At the output end of a robot joint a slotted steel nut shows in the seam between two links. It needs a cover.

- Datum: the front face of the joint's Ø55 housing, positive outward.
- The nut's rim is Ø54, from 0.3 to 2.1 mm. Eight slots, each 4 mm wide, cut through it.
- The next link starts at 2.5 mm and turns against the housing. Tolerances of the parts inside can move it by up to 0.2 mm.
- The cover closes the slots to dirt and fingers, and stays put without marking the nut's thread or seal.
- It must come off when the joint is opened for repair.
- Indoor use with splashes; hands touch it.
- 400 a year.

There is no room for screws in a 2.5 mm seam, so the cover is a plain ring pressed on the nut's rim. It is turned and parted from 6061-T6 tube, then anodised.

The bore is Ø53.91 on a Ø54 rim. Even if the nut doesn't give at all, the ring stretches by 0.09 / 53.91 = 0.17%, or about 115 MPa, well under the alloy's yield. It can be drawn off again.

The ring runs from the housing's face to 2.2 mm. That covers the slots whole and leaves 0.3 mm to the turning link, more than the 0.2 it may move.

Flush with the housing, the wall would be only 0.5 mm. At Ø56.5 it is 1.3 mm, which leaves room for 0.4 mm bevels on both outer edges. A 0.3 mm lead-in in the bore, on the housing side, starts the ring on the nut.

CAD program (FreeCAD, mm):

```python
"""Large band. z = 0 lies inside the housing, whose front face is at z = -44; outward is -z."""

import FreeCAD as App
import Part
from FreeCAD import Vector

SHOULDER_OFFSET = 84.5
EDGE = 0.3  # lead-in and edge break
BAND_PRESS = 0.09
RUN_GAP = 0.3  # beside band and ring nut, where the cartridge's tolerances add up
BAND_PROUD, BAND_BEVEL = 0.75, 0.4

d, front, stub, step = 55, -44, 38, SHOULDER_OFFSET
r = d / 2
seam = stub - step  # where the next link begins
nut_od = d - 1

bore, outside, low = (nut_od - BAND_PRESS) / 2, r + BAND_PROUD, seam + RUN_GAP

ring = Part.makeCylinder(outside, front - low, Vector(0, 0, low))
rims = [e for e in ring.Edges if isinstance(e.Curve, Part.Circle)]
ring = ring.makeChamfer(BAND_BEVEL, rims)

ring = ring.cut(Part.makeCylinder(bore, front - low + 2, Vector(0, 0, low - 1)))
lead_in = [e for e in ring.Edges
           if isinstance(e.Curve, Part.Circle)
           and abs(e.Curve.Radius - bore) < 1e-4
           and abs(e.Curve.Center.z - front) < 1e-4]
ring = ring.makeChamfer(EDGE, lead_in)

result = ring
Part.show(result)
```
